Under a drone's camera mount, a 2 mm plate hangs on four rubber dampers, each held by an M3 × 8 cap screw from below. This part sits under the plate at each screw, spreads its head's load and covers the head.
- Plate: flat underside, hole 3.4. The screw's axis is 7 mm from the plate's outer edge; don't stand out past it.
- Damper above the plate: thread 5.5 deep; at least 3.5 of it must be used.
- Screw head: 5.5 diameter, 3 high, driven from below with a 2.5 mm key.
- Pull: 62 N at the worst damper, when the camera is knocked sideways.
- Hands reach here when the camera is fitted, so no sharp edges.
- Outdoors, light rain.
- 600 a year.

A small round piece with a stepped bore is quick to turn and part off from rod. Acetal cuts cleanly, doesn't rust and needs no finish.

The screw fixes the floor. Of its 8 mm, the plate takes 2, and a 2 mm floor leaves 4 mm in the damper: above the 3.5 asked for and short of the bottom at 5.5. Under the head, 62 N on about 15 mm² is 4.1 MPa, which acetal carries easily.

The outside is 14 mm, the most that the plate's edge allows. A bore of 7 mm clears the head by 0.75 mm all round and lets the key in. At 7 mm overall height the head lies 2 mm inside the rim, where fingers don't meet it. The outer lower edge has a 1 mm chamfer for the same reason. The bore's lower edge has one of 0.5 mm: left square, it would be a sharp corner that fingers can touch.

The model, in FreeCAD:

```python
"""Damper cap, drawn upside down: z = 0 lies against the plate's underside, and the open end at z = 7 points down in use."""

import FreeCAD as App
import Part
from FreeCAD import Vector

CLEAR = {2: 2.4, 2.5: 2.9, 3: 3.4, 4: 4.5, 5: 5.5}
DAMPER_CAP_D, DAMPER_CAP_H, DAMPER_CAP_T, DAMPER_CAP_BORE = 14, 7, 2, 7


def turned(points):
    """The half section of a round piece, from (radius, z) corners."""
    corners = [Vector(r, 0, z) for r, z in points]
    return Part.Face(Part.makePolygon(corners + corners[:1]))


r, hole = DAMPER_CAP_D / 2, CLEAR[3] / 2
section = turned([
    (hole, 0),
    (r, 0),
    (r, DAMPER_CAP_H - 1),
    (r - 1, DAMPER_CAP_H),
    (DAMPER_CAP_BORE / 2 + 0.5, DAMPER_CAP_H),
    (DAMPER_CAP_BORE / 2, DAMPER_CAP_H - 0.5),
    (DAMPER_CAP_BORE / 2, DAMPER_CAP_T),
    (hole, DAMPER_CAP_T),
])
cap = section.revolve(Vector(0, 0, 0), Vector(0, 0, 1), 360)

result = cap
Part.show(result)
```
